Four wrist cables, two of them 5 mm thick and two 4 mm, run through the hollow middle of a robot's forearm joint. Round them spins the reducer's input at 1,875 rpm, and they mustn't touch it. Design the shield.

Along the joint's axis, with z = 0 at the front floor of the turning collar, forward positive, in mm: the collar has a 20 bore from z = −9 to 0, which is to hold the shield. In front of that floor there is a recess 3 deep. The spinning parts have a bore of 21 or more and reach from z = −12 back to −69.5. A fixed motor plate begins at z = −79, beside the axis: its nearest edge is 21 away.

The collar turns ±180° while the cables behind stay still, so they rub. Each cable ends in a plug 12 across, and all four are drawn through one after another. 400 a year.

The bore comes from the last plug, which is 12 mm across and passes the three cables already there. Beside a 5 mm cable it needs 17 mm, with the two thinner ones to either side. I make it 17.5. Outside, the spinning bore of 21 mm sets the limit. A body of 19.6 mm leaves 0.7 mm of air all round and a wall of 1.05 mm.

That is a long, thin tube with two close diameters, so I turn it from 6061-T6 bar. Over the collar's 9 mm bore it grows to 20.04 mm for a press fit. A flange 24 mm across and 2 mm thick stops it against the collar's floor and stays inside the 3 mm recess.

The sleeve reaches back to z = −79, which is 9.5 mm beyond the last spinning part, so the cables are covered until they are clear. Its rear mouth turns against them, and there the bore is flared by 0.4 mm over 0.7 mm. Tumbling rounds the edges.

The model, in FreeCAD:

```python
"""J4 guide sleeve."""

import FreeCAD as App
import Part
from FreeCAD import Vector

R4 = dict(high=19)
ELBOW_FRONT = 140
J4_SEAT_X = 135
J4_PLATE_X = 84
COLLAR_X = (ELBOW_FRONT + 1, 163)
SLEEVE_OD, SLEEVE_ID, SLEEVE_FLARE = 20, 17.5, (0.4, 0.7)  # its rear mouth is flared where it turns against the leads


def spun(profile):
    """A body of revolution about z from (r, z) corners."""
    points = [Vector(r, 0, z) for r, z in profile]
    half = Part.Face(Part.makePolygon(points + points[:1]))
    return half.revolve(Vector(0, 0, 0), Vector(0, 0, 1), 360)


def sleeve_profile():
    """Keeps the wrist cables off the fast J4 input shaft; pressed into the collar"""
    r, bore, low, seat = SLEEVE_OD / 2, SLEEVE_ID / 2, J4_PLATE_X - COLLAR_X[1], J4_SEAT_X + R4["high"] - COLLAR_X[1]
    return [(bore + SLEEVE_FLARE[0], low), (r - 0.6, low), (r - 0.2, low + 1), (r - 0.2, seat - 1), (r + 0.02, seat), (r + 0.02, 0), (r + 2, 0), (r + 2, 2), (bore + 1, 2), (bore, 1), (bore, low + SLEEVE_FLARE[1])]


sleeve = spun(sleeve_profile())

result = sleeve
Part.show(result)
```
